- One long side of a ground robot's sealed, welded steel hull. It also carries the deck's edge.
- Datum: mid-length, underside of the floor, outer face.
- Floor and end walls butt on its inner face. Their outline runs level to 438 mm each way, rises at 45 degrees to 553 mm out and 115 mm up, then stands upright to 225 mm.
- Two 6 mm drive plates are welded inside, 370 mm each way and 112 mm up, where they reach at least 92 mm to either side. A 160 mm bearing flange bolts to each from outside.
- A mast: four M8 bolts at 57 mm each way, 118 and 198 mm up. Its M16 cable socket sits at the middle, 70 mm up.
- On the deck, 225 mm up: a 60 mm rail, its outer face 25 mm inboard. Wall posts need 21 mm of flat deck outside it.
- Each drive plate pushes the deck's edge sideways with up to 4.1 kN.
- Mud and water outside; 240 a year.

The side has to seal, and to pass the drive plates' push into the deck without bending. S355 sheet of 2 mm welds to its neighbours and is laser-cut with every opening, then folded once.

That fold is the main choice. It turns a 60 mm flange inward along the whole 1,106 mm, so the 4.1 kN meets sheet edge-on. The flange reaches 35 mm under the rail for its weld, and leaves 21 mm of flat outside the rail for the wall posts.

The two drive openings are 170 mm wide. That clears the 160 mm flange by 5 mm all round and still laps the plate by 7 mm at its narrowest, enough for a sealing weld. Their upper edge stays 24 mm below the start of the fold, so that bending doesn't distort them.

The mast's bolts pass through 9 mm holes and its socket through 16.3 mm. The lower corners are cut at 45 degrees to follow the floor.

The model, in OpenSCAD:

```openscad
// Hull side. Side of the hull with its deck flange. Origin: outer face, at the belly's underside.

$fn = 180;
eps = 0.01;

WHEELBASE = 740;
TYRE_D = 624;
AXLE_Z = TYRE_D / 2;
HULL_L = 1106;
DECK_Z = 425;
BELLY_Z = 200;  // clearance
NOSE = 115;     // sloping ends
SIDE_T = 2;
DECK_FLANGE = 60;
HULL_H = DECK_Z - BELLY_Z;
PLATE_WINDOW = 170;
PANEL_HOLE = 16.3;
MAST_Z0 = 300;
FOOT_H = 116;
OUTLET_Z = 270;
FOOT_BOLTS = [for (y = [-57, 57], z = [MAST_Z0 + 18, MAST_Z0 + FOOT_H - 18]) [y, z]];

half = HULL_L / 2;
bend_r = SIDE_T;  // the inside radius is one thickness

// Holes through the side at [y, z], each reaching half its length to both sides of its point.
module holes(points, d, length = 10) {
    for (p = points)
        translate([0, p[0], p[1]])
            rotate([0, 90, 0])
                cylinder(d = d, h = length, center = true);
}

// Quarter circle about the fold's axis, from the side round to the deck flange.
function bend(r) = [
    for (i = [0 : 24])
        let (a = 90 * i / 24)
        [-(SIDE_T + bend_r) + r * cos(a), HULL_H - (SIDE_T + bend_r) + r * sin(a)]
];

function reversed(list) = [for (i = [len(list) - 1 : -1 : 0]) list[i]];

// Cross-section of the folded sheet: x across the hull, y up.
module section() {
    polygon(concat(
        [[-SIDE_T, 0], [0, 0]],
        bend(bend_r + SIDE_T),
        [[-DECK_FLANGE, HULL_H], [-DECK_FLANGE, HULL_H - SIDE_T]],
        reversed(bend(bend_r))
    ));
}

// The corner cut away below a sloping end.
module nose_cut() {
    rotate([90, 0, 90])
        linear_extrude(10, center = true)
            polygon([
                [half - NOSE - eps, -eps],
                [half + eps, -eps],
                [half + eps, NOSE + eps]
            ]);
}

difference() {
    rotate([90, 0, 0])
        linear_extrude(HULL_L, center = true)
            section();

    nose_cut();
    mirror([0, 1, 0]) nose_cut();

    holes([for (s = [-1, 1]) [s * WHEELBASE / 2, AXLE_Z - BELLY_Z]], PLATE_WINDOW);  // seal-welded to the drive plates
    holes([for (p = FOOT_BOLTS) [p[0], p[1] - BELLY_Z]], 9);
    holes([[0, OUTLET_Z - BELLY_Z]], PANEL_HOLE);
}
```
